A drone of 26.8 kg lands on the four ends of its two skids. Each end needs a foot.

- Skid: 16 mm aluminium tube, 1.5 mm wall, level, cut square.
- Another fitting, 22 mm across and concentric with the tube, begins 90 mm in from the end. It must hang clear of flat ground.
- Load: 1.3 kN on one foot in the hardest landing, at 20 g.
- It must slide over soil and stubble without digging in, and stay on when dragged.
- A worn foot is replaced in the field without tools.
- Sun, mud, crop chemicals.
- 480 a year.

The foot has to grip, cushion and lift, and one piece of rubber does all three. EPDM stands sun, water and most crop chemicals. At 480 a year a simple press mould pays, and a mould that parts square to the axis is enough for a round shape.

It is 32 mm across, so the tube's axis stands 16 mm up and the 22 mm fitting hangs 5 mm clear. That leaves 8 mm of rubber under the tube.

The bore is 15.6 mm and 40 mm deep. The rubber stretches 0.4 mm over the tube and holds without glue, so it can be pulled off by hand. A 1 mm lead-in helps it on.

Ten millimetres of solid rubber cover the tube's cut end. The outer end is rounded at 13 mm, to ride over soil, and the inner end at 6 mm.

CAD program (build123d, mm):

```python
"""Skid end. z = 0 at the skid's end."""

import math
from build123d import *

CUT = Mode.SUBTRACT
LEAD_IN = 0.5
TUBE_D = 16
RUBBER_GRIP = 0.4
FOOT_D, FOOT_LENGTH, FOOT_DEPTH, FOOT_ROUND = 32, 50, 40, (13, 6)


def disc(d, z0, z1, at=((0, 0),), mode=Mode.ADD):
    with Locations(*[(x, y, (z0 + z1) / 2) for x, y in at]):
        Cylinder(d / 2, abs(z1 - z0), mode=mode)


def turned(*profile, mode=Mode.ADD):
    """Revolves a profile of (diameter, z) about z; it is closed along the axis."""
    with BuildSketch(Plane.XZ) as section:
        Polygon((0, profile[0][1]), *[(d / 2, z) for d, z in profile], (0, profile[-1][1]), align=None)
    revolve(section.sketch, Axis.Z, mode=mode)


def bore(d, mouth, floor, lead=LEAD_IN):
    """A bore along z with a lead-in at its mouth."""
    turned((d + 2 * lead, mouth), (d, mouth + math.copysign(lead, floor - mouth)), (d, floor), mode=CUT)


with BuildPart() as foot:
    disc(FOOT_D, -FOOT_DEPTH, FOOT_LENGTH - FOOT_DEPTH)
    fillet(foot.edges().sort_by(Axis.Z)[-1], FOOT_ROUND[0])
    fillet(foot.edges().sort_by(Axis.Z)[0], FOOT_ROUND[1])
    bore(TUBE_D - RUBBER_GRIP, -FOOT_DEPTH, 0, 1)

result = foot.part
```
